Behind the optics housing of a laser scanner, a 164 x 110 mm circuit board of about 0.1 kg needs a support that also holds the moving end of a cable chain. Take the middle of the housing's rear top edge as datum (x across, y to the rear, mm): the housing reaches x ±85 and has M3 threads at x ±78, y −19 and −5; the board's holes are at x ±70, y −13 and 77; the chain's end piece lies flat under the height of the housing's top, with 3.4 mm holes at x −108, y −40 and −32. Detectors stand behind the housing as far as y 45 and reach to 4 mm below its top, and a cover in front of y −25 must lift off with the board in place. The bridge beneath creeps from line to line; 250 a year.

The board has to hang out over the detectors, and the chain's end has to sit beside the housing at the same height. Since the chain's end lies level with the housing's top, one flat sheet serves, with no bends: 2 mm 5052, laser-cut and anodised black.

The main area is 170 mm wide. Its first 24.5 mm rest on the housing under four screws, and 87 mm overhang. Board and sheet weigh about 2 N, of which 1.6 N overhangs. The end droops by 1.6 × 87³/(8 × 69,000 × 113) = 0.02 mm, against 4 mm of room above the detectors.

The front edge stops at y −24.5, so the optics cover lifts off freely. Four 4.2 mm holes take pressed-in standoffs, which keep the board's solder side off the metal.

An ear runs out to the left and then forward alongside the housing. It is 24 mm wide where the chain's end piece is screwed to its underside.

CAD program (build123d, mm):

```python
"""Board shelf. It carries the scan board over the detectors; its ear leads the bridge's cable chain.
The brief's datum, the middle of the housing's rear top edge, lies at (-227, 85, 45) here; the axes run the same way."""

from dataclasses import dataclass
from build123d import *

UP = (0, 0, 1)
DOWN = (0, 0, -1)
BELOW = (Align.CENTER, Align.CENTER, Align.MAX)
CUT = Mode.SUBTRACT
PITCH = {2: 0.4, 3: 0.5, 4: 0.7, 5: 0.8, 8: 1.25, 12: 1}  # metric coarse threads, and M12 x 1
CLEAR = {2: 2.4, 3: 3.4, 4: 4.5, 5: 5.5, 8: 9}  # their clearance holes


def grid(xs, ys, z=0):
    return [(x, y, z) for x in xs for y in ys]


def about(middle, half):
    return middle - half, middle + half


def shifted(points, x, y, z):
    return [(p[0] + x, p[1] + y, z) for p in points]


def facing(points, way=UP, lift=0):
    return [Plane(p, z_dir=way).offset(lift).location for p in points]


def panel(xs, ys, radius=0, mode=Mode.ADD):
    """A rectangle between the given edges."""
    size = max(xs) - min(xs), max(ys) - min(ys)
    with Locations((sum(xs) / 2, sum(ys) / 2)):
        RectangleRounded(*size, radius, mode=mode) if radius else Rectangle(*size, mode=mode)


@dataclass
class Holes:
    """Like holes: their mouths, diameter and depth, and the way that their face looks."""

    mouths: list
    d: float
    depth: float
    up: tuple = UP
    kind: str = "drill"  # drill, ream, tap, blind ream or blind tap
    sink: float = 0  # countersink's diameter
    bore: tuple = ()  # counterbore's diameter and depth

    def places(self, lift=0):
        """Where screws seat, over a piece of the given thickness."""
        return facing(self.mouths, self.up, lift - (self.bore[1] if self.bore else 0))

    def backs(self):
        """Where screws seat that come from the far side."""
        return facing(self.mouths, -Vector(self.up), self.depth)

    def cut(self):
        with Locations(*facing(self.mouths, self.up)):
            Cylinder(self.d / 2, self.depth, align=BELOW, mode=CUT)
            if self.kind == "blind tap":
                Cylinder((self.d - PITCH[self.d]) / 2, self.depth + 2 * PITCH[self.d], align=BELOW, mode=CUT)
            if self.sink:
                Cone(self.d / 2, self.sink / 2, (self.sink - self.d) / 2, align=BELOW, mode=CUT)
            if self.bore:
                Cylinder(self.bore[0] / 2, self.bore[1], align=BELOW, mode=CUT)


GAP = 0.5
EDGE = 3
SCAN_BOARD, SCAN_BOARD_HOLES = (164, 110), grid(about(0, 70), about(0, 45))
SCAN_BOARD_Y = 117
STANDOFF_D = 4.2
PLATE_T = 10
BASE_Z = 247
CARRIAGE_H = 16
BRIDGE_Z = BASE_Z + CARRIAGE_H + PLATE_T
Y_CHAIN_X = -335
Y_CHAIN = ((15, 10), (24, 15), 28)
CHAIN_MOUTH = 40
Y_CARRIER_Z = BASE_Z + Y_CHAIN[1][1] + 2 * Y_CHAIN[2] - BRIDGE_Z
CHAIN_SCREWS = (-5, -13)
CHAIN_TAB = 12
OPTICS_X = -227
OPTICS_L = 170
OPTICS_Y = (-35, 85)
OPTICS_H = 45
COVER_T = 2
COVER_BACK = 60  # rear edge of the optics cover, which lifts off while the board stays on its shelf behind it
COVER_SCREWS, SHELF_SCREWS = [grid(about(OPTICS_X, 78), ys, OPTICS_H) for ys in ((-28, 55), (66, 80))]
Y_CARRIER_HOLES = Holes(grid((Y_CHAIN_X,), [CHAIN_MOUTH - s for s in CHAIN_SCREWS], Y_CARRIER_Z), CLEAR[3], COVER_T, DOWN)
STANDOFF_HOLES = Holes(shifted(SCAN_BOARD_HOLES, OPTICS_X, SCAN_BOARD_Y, OPTICS_H), STANDOFF_D, COVER_T, DOWN)

left, ear = OPTICS_X - OPTICS_L / 2, Y_CHAIN_X - CHAIN_TAB
with BuildPart() as shelf:
    with BuildSketch(Plane.XY.offset(OPTICS_H)) as outline:
        panel((left, left + OPTICS_L), (COVER_BACK + GAP, SCAN_BOARD_Y + SCAN_BOARD[1] / 2))
        panel((ear, left), (COVER_BACK + GAP, OPTICS_Y[1]))
        panel((ear, Y_CHAIN_X + CHAIN_TAB), (CHAIN_MOUTH - EDGE, OPTICS_Y[1]))
        fillet(outline.vertices(), EDGE)
    extrude(amount=COVER_T)
    for holes in (Holes(SHELF_SCREWS, CLEAR[3], COVER_T, DOWN), STANDOFF_HOLES, Y_CARRIER_HOLES):
        holes.cut()

result = shelf.part
```
